A light stand's riser slides inside a wider tube and must neither scrape it nor come out of it. A pair of identical pieces round the riser's lower end does both jobs. Heights are from that end.

- Riser: aluminium, 25.4 mm outside, 0.85 mm wall, with two opposite 6 mm holes centred at 15 mm.
- Outer tube: aluminium, 26.9 mm bore.
- At full height the pair meets a flat step at the outer tube's mouth, where the opening narrows to 25.55 mm. It must withstand an upward pull of 70 N.
- At least 30 mm of riser must then remain in the outer tube.
- The pieces go on by hand before the riser is inserted, without tools.
- It runs dry for years. Two per stand make 20,000 a year.

Only 0.75 mm is free between riser and outer tube, and two aluminium tubes would scrape. A moulded nylon half shell, 0.6 mm thick, fills the space and leaves 0.3 mm of play across the pair.

Each half has a 5.7 mm peg that drops into the riser's hole. Once the riser is inside, the outer tube keeps the peg there, so nothing else fastens it. The peg has a 4 mm bore, which keeps its wall close to the shell's thickness.

The shell is 35 mm long, so that much riser is still in the tube when its upper edge meets the step. The step overlaps the edge by about 0.5 mm. At 35 N per half, the edge bears about 2 MPa and the peg about 7 MPa against the hole.

The halves stop 4 mm short of each other, so they close round the riser without touching.

CAD program (CadQuery, mm):

```python
"""Middle shell."""

import cadquery as cq

MIDDLE_D = 25.4
SHELL_L, SHELL_T, SHELL_GAP = 35, 0.6, 4
PEG_Z = 15
PEG_D = 5.7
PEG_BORE = 4
PEG_H = 1.2

riser_d = MIDDLE_D

inside = riser_d / 2
shell = (
    cq.Workplane("XY")
    .circle(inside + SHELL_T)
    .circle(inside)
    .extrude(SHELL_L)
    .intersect(
        cq.Workplane("XY", origin=(0, SHELL_GAP / 2, 0))
        .box(2 * riser_d, riser_d, SHELL_L, centered=(True, False, False))
    )
)

peg_plane = cq.Workplane("ZX", origin=(0, inside - PEG_H, PEG_Z))
peg = peg_plane.circle(PEG_D / 2).extrude(PEG_H + SHELL_T / 4)
bore = peg_plane.circle(PEG_BORE / 2).extrude(inside)

result = shell.union(peg).cut(bore)
```
